If a truck's steering control fails, something solid must halt the steered wheel before its cables are torn. Two identical stops do this, one for each direction.

- Each stands on a flat 20 mm steel plate, over an M10 thread 162 mm from the steering axis.
- A turning lug strikes it from the side. The lug is 8 mm thick, and its underside is 22 mm above the plate.
- The thread's position allows for a contact face 10 mm from its centre.
- The steering drive can push with 500 N m.
- Indoor use under a cover, with some damp.
- Yearly need: 400.

At 162 mm radius, 500 N m becomes 3.1 kN. It acts 26 mm above the plate, so the stop's foot sees 80 N m.

A plain turned sleeve is enough: 20 mm outside, which gives the required 10 mm contact distance in every direction, so it needs no aligning. The 11 mm bore lets an M10 screw clamp it from above. Tipping the sleeve over its foot's edge, 9.5 mm from the centre, would pull the screw with 8.4 kN, well within an M10 screw's strength.

The sleeve is 32 mm long. It covers the lug's full thickness, which ends 30 mm above the plate, with 2 mm to spare. Both outer ends have 0.5 mm chamfers, and zinc plating keeps off rust.

The model, in CadQuery:

```python
"""Steering stop."""

import cadquery as cq

CLEAR = {3: 3.4, 4: 4.5, 5: 5.5, 6: 6.6, 8: 9, 10: 11, 12: 13.5, 16: 17.5}

STOP_D = 20

result = (
    cq.Workplane("XY")
    .circle(STOP_D / 2)
    .extrude(32)
    .faces("<Z or >Z")
    .edges()
    .chamfer(0.5)
    .cut(cq.Workplane("XY").circle(CLEAR[10] / 2).extrude(32))
)
```
